This ring holds a joint bearing in its housing and carries the fixed, toothed ring of the gear above it. Heights w run along the joint's axis from the housing's inner face.

- Housing: a 90 mm round pocket with its floor at w = 13; six M3 threads on an 82 mm circle, from 30°; cap-head screws, heads 5.5 mm across.
- Bearing: outer ring 66 mm across in a 66 mm bore, its top at w = 11. The inner ring, 58 mm across and level with it, turns. The outer ring must be gripped without play.
- Toothed ring: 70 mm across, underside at w = 21, twelve M3 screws on a 62 mm circle from 15°. It must be centred, and sealed by a 55 × 1 O-ring inside the screws.
- Turning parts inside: 54 mm across up to w = 12.5, then 51 mm.
- A cap comes down to w = 23.2 outside the toothed ring.
- Reaction torque 53 N m from the motor, 80 N m when the joint's brake holds; grease inside.
- Annual need: 200.

Bearing and toothed ring must share one axis, so both locating diameters are turned on one piece of 6061 bar.

A 65.98 mm spigot enters the housing bore, and its end face presses on the bearing's outer ring at w = 11. Inside 61 mm that face stands 0.5 mm back, clear of the turning inner ring. The flange's underside stands at 13.03, so it is still 0.03 mm off the floor when the bearing is gripped. The screws close that gap as a nip. But a bearing may be several hundredths under its 8 mm, and would then sit loose under a ring cut to the drawing. So the depth from the floor to the seated bearing is measured first, and the flange's underside or the spigot's end is faced until the spigot is 0.03 mm longer than that depth.

The 89 mm flange is 4 mm thick. Its six screws must each hold 80 / (6 × 0.041) = 325 N by friction. At a coefficient of 0.15 that takes 2.2 kN in each, all that an M3 of class 8.8 gives, so they must be of class 12.9, tightened to 1.6 N m for about 2.7 kN. The collar above is 75 mm across, which leaves 0.75 mm beside the screw heads. A recess 70 mm wide and 2 mm deep centres the toothed ring.

The twelve M3 threads are blind, so grease can't leave through them. The O-ring groove is 0.8 mm deep for the 1 mm cord. The bore is 53 mm, relieved to 56 mm where the wider turning part passes.

CAD program (OpenSCAD, mm):

```openscad
// Clamp ring.

$fn = 96;

PITCH = 0.5;  // M3
CLEAR = 3.4;  // M3
LEAD_IN = 0.4;
GEAR_FLOOR = 13;
ROLLER_OD = 66;
ROLLER_T = 8;
ROLLER_W = 3;
CUP_W = 13;
CUP_L = 14;
SPLINE_OD = 70;
SPLINE_T = 6;
SPLINE_PCD = 62;
GEAR_W = CUP_W + CUP_L;
SPLINE_W = GEAR_W - SPLINE_T;
CLAMP_PCD = 82;
CLAMP_W = 17;
SPLINE_THREAD = 6;
ORING_R = 28;
ORING_GROOVE = [1.3, 0.8];
NIP = 0.03;  // drawn for a bearing of exactly 8 mm; each ring is faced to keep this nip on its own measured bearing
eps = 0.01;

// Points on a bolt circle.
function ring_of(pcd, count, start = 0) =
    [for (k = [0 : count - 1]) let (a = start + 360 * k / count) pcd / 2 * [cos(a), sin(a)]];

SPLINE_HOLES = ring_of(SPLINE_PCD, 12, 15);
CLAMP_HOLES = ring_of(CLAMP_PCD, 6, 30);

function xy(p) = [p[0], p[1]];
function toward(p, q, size) = p + (q - p) * size / norm(q - p);

// A turned profile (r, w); a third number breaks that corner.
function chamfered(points) =
    let (n = len(points))
    [for (i = [0 : n - 1])
        let (
            p = xy(points[i]),
            before = xy(points[(i + n - 1) % n]),
            after = xy(points[(i + 1) % n]),
            size = points[i][2]
        )
        each (len(points[i]) > 2 ? [toward(p, before, size), toward(p, after, size)] : [p])];

ROLLER_TOP = ROLLER_W + ROLLER_T;
CLAMP = chamfered([
    [26.5, 14],
    [28, 14],
    [28, 11.5],
    [30.5, 11.5],
    [30.5, ROLLER_TOP],
    [ROLLER_OD / 2 - 0.01, ROLLER_TOP, LEAD_IN],
    [ROLLER_OD / 2 - 0.01, GEAR_FLOOR + NIP],
    [44.5, GEAR_FLOOR + NIP, LEAD_IN],
    [44.5, CLAMP_W, 0.3],
    [37.5, CLAMP_W],
    [37.5, 23, 0.3],
    [SPLINE_OD / 2, 23, LEAD_IN],
    [SPLINE_OD / 2, SPLINE_W],
    [26.5, SPLINE_W, 0.2]
]);

// Upright holes, open at the top.
module bores(points, d, top, bottom) {
    for (p = points)
        translate([p[0], p[1], bottom])
            cylinder(d = d, h = top - bottom + eps);
}

// Tapped holes, with the tap drill two pitches deeper.
module blind_threads(points, d, top, depth) {
    core = d - PITCH;
    floor_z = top - depth - 2 * PITCH;
    for (p = points)
        translate([p[0], p[1], 0])
            rotate_extrude()
                polygon([
                    [0, floor_z - 0.3 * core],
                    [core / 2, floor_z],
                    [core / 2, top - depth],
                    [d / 2, top - depth],
                    [d / 2, top + eps],
                    [0, top + eps]
                ]);
}

// Profile of the groove, open at the top.
module oring_groove(low) {
    width = ORING_GROOVE[0];
    depth = ORING_GROOVE[1];
    translate([ORING_R - width / 2, low])
        square([width, depth + eps]);
}

difference() {
    rotate_extrude($fn = 288)
        difference() {
            polygon(CLAMP);
            oring_groove(SPLINE_W - ORING_GROOVE[1]);
        }
    bores(CLAMP_HOLES, CLEAR, CLAMP_W, GEAR_FLOOR);
    blind_threads(SPLINE_HOLES, 3, SPLINE_W, SPLINE_THREAD);
}
```
